The rod of a robot's counterbalancer pulls on a pin in the link arm with up to 50 kN, thousands of times a day, and this piece joins the two. Measured from the pin's axis, the rod ends in an M24 thread 31 mm long whose shoulder stands 90 mm away; on the pin sits a sealed spherical roller bearing, 80 outside and 28 wide, which must be held both ways and can be greased from outside. The slot in the link arm is 48 mm wide, dust and spatter get in, and 1,500 pieces are needed a year.

A flat outline with one bore and one thread suits plate. I flame-cut it from 40 mm C45, which leaves 4 mm on each side of the slot, so the plate's own thickness serves and only the bearing's seat, the threads and the shank's end are machined. The rod's shoulder is tightened against that end, so it is flame-cut 3 mm long and faced square to the thread, 90 mm from the pin's axis. It is blackened.

The eye is R53 round the Ø80 seat. At one face a Ø72 lip holds the bearing, at the other a snap ring. Both sides of the eye together have about 1,080 mm², so 50 kN gives 46 MPa on average.

The shank is 40 mm wide, which leaves 8 mm round the M24 thread, and runs into the eye with R20 fillets. The thread is 36 deep; the full width of its drilled hole ends 8 mm short of the bearing's seat. A 5 mm hole from the rim, tapped M6 for a nipple, leads grease to the bearing.

The model, in OpenSCAD:

```openscad
// Rod eye.

$fn = 192;

eps = 0.01;

LEAD_IN = 0.5;
PRESS = 0.03;

EYE_WIDTH = 40;
ROD_THREAD = 24;
ROD_PITCH = 3;
ROD_TAP_DRILL = 21;
ROD_THREAD_DEPTH = 36;

EYE_SHANK = 90;
EYE_R = 53;
EYE_FILLET = 20;

// BS2-2208 bearing
EYE_OUTSIDE = 80;
EYE_BEARING = 28;
EYE_SHOULDER_D = 72;

// Snap ring 80
EYE_GROOVE_D = 81.8;
EYE_GROOVE_SLOT = 2.15;

NIPPLE_ANGLE = 230;
NIPPLE_THREAD = 6;
NIPPLE_PITCH = 1;
NIPPLE_TAP_DRILL = 5;
NIPPLE_THREAD_DEPTH = 7;
GREASE_WAY_DEPTH = 14;


// How deep the drill's full diameter goes under a blind thread.
function pilot_depth(depth, pitch) = depth + 2 * pitch;


// A hole that goes down from z = 0.
module drill(d, depth) {
    translate([0, 0, -depth])
        cylinder(d = d, h = depth + eps);
}


module tap(d, pitch, tap_drill, depth) {
    drill(d, depth);
    drill(tap_drill, pilot_depth(depth, pitch));
}


// A blind stepped bore that widens toward its mouth.
module bore() {
    r1 = EYE_SHOULDER_D / 2;
    r2 = (EYE_OUTSIDE - PRESS) / 2;
    shoulder = -EYE_BEARING / 2;
    mouth = EYE_WIDTH / 2;

    rotate_extrude()
        polygon([
            [0, -mouth - eps],
            [r1, -mouth - eps],
            [r1, shoulder - LEAD_IN],
            [r1 + LEAD_IN, shoulder],
            [r2, shoulder],
            [r2, mouth - LEAD_IN],
            [r2 + LEAD_IN, mouth],
            [r2 + LEAD_IN, mouth + eps],
            [0, mouth + eps]
        ]);
}


module groove() {
    translate([0, 0, EYE_BEARING / 2])
        cylinder(d = EYE_GROOVE_D, h = EYE_GROOVE_SLOT);
}


module eye_outline() {
    offset(r = -EYE_FILLET)
        offset(delta = EYE_FILLET)
            union() {
                circle(EYE_R);
                translate([-EYE_SHANK, -EYE_WIDTH / 2])
                    square([EYE_SHANK, EYE_WIDTH]);
            }
}


module eye() {
    difference() {
        translate([0, 0, -EYE_WIDTH / 2])
            linear_extrude(height = EYE_WIDTH)
                eye_outline();

        bore();
        groove();

        // Rod thread
        translate([-EYE_SHANK, 0, 0])
            rotate([0, -90, 0])
                tap(ROD_THREAD, ROD_PITCH, ROD_TAP_DRILL, ROD_THREAD_DEPTH);

        // Grease way
        rotate([0, 0, NIPPLE_ANGLE])
            translate([EYE_R, 0, 0])
                rotate([0, 90, 0]) {
                    drill(NIPPLE_TAP_DRILL, GREASE_WAY_DEPTH);
                    tap(NIPPLE_THREAD, NIPPLE_PITCH, NIPPLE_TAP_DRILL, NIPPLE_THREAD_DEPTH);
                }
    }
}


eye();
```
